Boiling water in a percolator rises through this tube from a bell over the heater and spills above the coffee basket, which the tube also carries. Zero is the bell's top face. The bell is 0.6 mm sheet with an 8.2 mm hole, and the joint must be permanent. The basket has a central sleeve with an 8.4 mm bore; the sleeve's lower end must rest 52.2 mm up, and its upper end is then at 78.5 mm. A screw head under the lid hangs at 89 mm. The basket, full of wet grounds, weighs about 1.5 N, and the user slides it on and off at every brew. Hot water and coffee surround the part. Yearly quantity: 50,000.

Stock aluminium 3003 tube, 8 mm outside with a 0.8 mm wall, fits the bell's hole, slides in the sleeve with 0.2 mm all round and, bought annealed (O temper), is soft enough to bead and flare. Half-hard H14 tube would split: the flare stretches the outside from 8 to 11.2 mm, by 40%. It is sawn to length and tumbled.

At the bottom a folded bead, 11.2 mm across, sits on the bell's top. The end is flared to the same diameter underneath, gripping the 0.6 mm sheet without weld or solder.

The tube rises 85 mm above the bell. It ends 6.5 mm above the sleeve and 4 mm below the screw head.

A second bead, standing out about 1 mm, carries the basket. Its upper flank is conical and meets the 8.4 mm bore 52.2 mm up, so the sleeve centres itself and needs no loose collar. Both beads are made before the tube enters the bell; only the flare follows.

The part in CadQuery (millimetres):

```python
"""Stem."""

import cadquery as cq

POT_T = 1
BASE_H = 34
BELL_H = 44
BELL_T = 0.6
STEM_D, STEM_L, SLEEVE_D, TUBE_T, BEAD_OUT = 8, 85, 10, 0.8, 1.6
SEAT_OUT, SEAT_H = 1.2, 1.5  # the bead that carries the basket
BASKET_Z = 132
FLOOR_Z = BASE_H + POT_T
STEM_Z = FLOOR_Z + BELL_H


def turned(path):
    """The solid of revolution of an (r, z) outline."""
    return cq.Workplane("XZ").polyline(path).close().revolve(360, (0, 0, 0), (0, 1, 0))


def swaged_tube(d, length, sheet):
    """A tube with a folded bead on top of a sheet, at z = 0, and a flare under it."""
    r = d / 2 + BEAD_OUT
    bead = cq.Workplane("XY").circle(r).extrude(2 * TUBE_T).edges("%CIRCLE").fillet(0.6)
    flare = cq.Workplane("XY").workplane(offset=-sheet).circle(r).extrude(-TUBE_T)
    tube = cq.Workplane("XY").workplane(offset=-sheet).circle(d / 2).extrude(sheet + length)
    return (
        tube.union(bead)
        .union(flare)
        .faces(">Z")
        .workplane(origin=(0, 0, 0))
        .hole(d - 2 * TUBE_T)
    )


gap = (SLEEVE_D - STEM_D) / 2 - TUBE_T
z = BASKET_Z - TUBE_T - STEM_Z - SEAT_H * (1 - gap / SEAT_OUT)


def seat(r):
    """The rounded bead on a tube of radius r."""
    ring = turned([(r, z - SEAT_H), (r + SEAT_OUT, z), (r, z + SEAT_H)])
    return ring.edges(cq.selectors.RadiusNthSelector(-1)).fillet(0.8)


stem = (
    swaged_tube(STEM_D, STEM_L, BELL_T)
    .union(seat(STEM_D / 2))
    .cut(seat(STEM_D / 2 - TUBE_T))
)

result = stem
```
